- Passes rotation along a row of gears inside a slender arm, from a servo to a joint at the far end, at 1:1.
- Eight sit in the row; driver and driven gear take the same teeth. The driver is 6 mm thick. Neighbouring axles are 34 mm apart.
- Each turns on one ball bearing, 5 × 11 × 5 mm, whose middle lies midway between two side plates 13 mm apart.
- The bearing's inner ring is held from both sides by 7 mm spacers, which must not touch the gear.
- Torque: 0.66 N m continuously at the first gear, 2 N m at its peak.
- Motion: to and fro through 150°, at up to 150°/s.
- The teeth are in plain view, indoors.
- Eight are needed a year.

At 1:1 and 34 mm between axles, the pitch diameter must be 34 mm. I divide it into 17 teeth of module 2: coarse enough for a laser in wood, and about the fewest that a 20° tooth allows before it is undercut.

The gear is 12 mm plywood, which leaves 0.5 mm to each side plate. At 0.66 N m the tooth force is 39 N. Over the driver's 6 mm, the root stress is 39 / (6 × 2 × 0.3) = 11 MPa; the peak triples that, which comes close to the wood's strength.

One narrow bearing has to keep a wide gear square. Its seat, 11.1 mm in diameter, is therefore bored 8.5 mm deep to a flat floor, and seat and ledge are machined in one set-up. The bearing is glued down on that floor and so lies in the middle of the teeth. The 9.5 mm hole through the ledge supports only the outer ring and clears the 7 mm spacer.

CAD program (FreeCAD, mm):

```python
"""Idler. The floor of its seat sets the bearing square, in the middle of the teeth."""

import math
import FreeCAD as App
import Part
from FreeCAD import Vector


def sin(degrees):
    return math.sin(math.radians(degrees))


def cos(degrees):
    return math.cos(math.radians(degrees))


def polar(radius, degrees):
    return Vector(radius * cos(degrees), radius * sin(degrees), 0)


GLUE = 0.1
BOARD = 12
SMALL_D = 11
SMALL_W = 5
SMALL_LEDGE = 9.5
MODULE = 2
BACKLASH = 0.2
IDLER_TEETH = 17


def drill(shape, places, d, depth):
    """Holes down the -z of each place."""
    for place in places:
        shape = shape.cut(Part.makeCylinder(d / 2, depth, place - Vector(0, 0, depth)))
    return shape


def tooth(module, teeth, backlash):
    """One 20 degree involute tooth on +x; each flank is an arc through three of its points."""
    pitch = module * teeth / 2
    base, root, tip = pitch * cos(20), pitch - 1.25 * module, pitch + module

    def flank(radius, side):
        pressure = math.acos(min(base / radius, 1))
        half = math.pi / 2 / teeth - backlash / 4 / pitch + math.tan(math.radians(20)) - math.radians(20) - math.tan(pressure) + pressure
        return polar(radius, side * math.degrees(half))

    middle = (base + tip) / 2
    # Below the base circle the flanks run straight towards the centre
    right, left = flank(base, -1), flank(base, 1)
    return [
        Part.LineSegment(right * (root / base), right).toShape(),
        Part.Arc(right, flank(middle, -1), flank(tip, -1)).toShape(),
        Part.LineSegment(flank(tip, -1), flank(tip, 1)).toShape(),
        Part.Arc(flank(tip, 1), flank(middle, 1), left).toShape(),
        Part.LineSegment(left, left * (root / base)).toShape(),
    ]


def toothing(teeth, module=MODULE, backlash=BACKLASH):
    """The outline of a spur gear with a tooth on +x."""
    one = tooth(module, teeth, backlash)
    start = one[-1].Vertexes[-1].Point
    end = App.Rotation(Vector(0, 0, 1), 360 / teeth).multVec(one[0].Vertexes[0].Point)
    gap = Part.Arc(start, polar(module * (teeth / 2 - 1.25), 180 / teeth), end).toShape()
    edges = [
        edge.rotated(Vector(0, 0, 0), Vector(0, 0, 1), 360 * k / teeth)
        for k in range(teeth)
        for edge in one + [gap]
    ]
    return Part.Face(Part.Wire(edges))


IDLER_SEAT = (BOARD + SMALL_W) / 2

gear = toothing(IDLER_TEETH).extrude(Vector(0, 0, BOARD))
gear = drill(gear, [Vector(0, 0, BOARD)], SMALL_LEDGE, BOARD)
gear = drill(gear, [Vector(0, 0, BOARD)], SMALL_D + GLUE, IDLER_SEAT)

result = gear
Part.show(result)
```
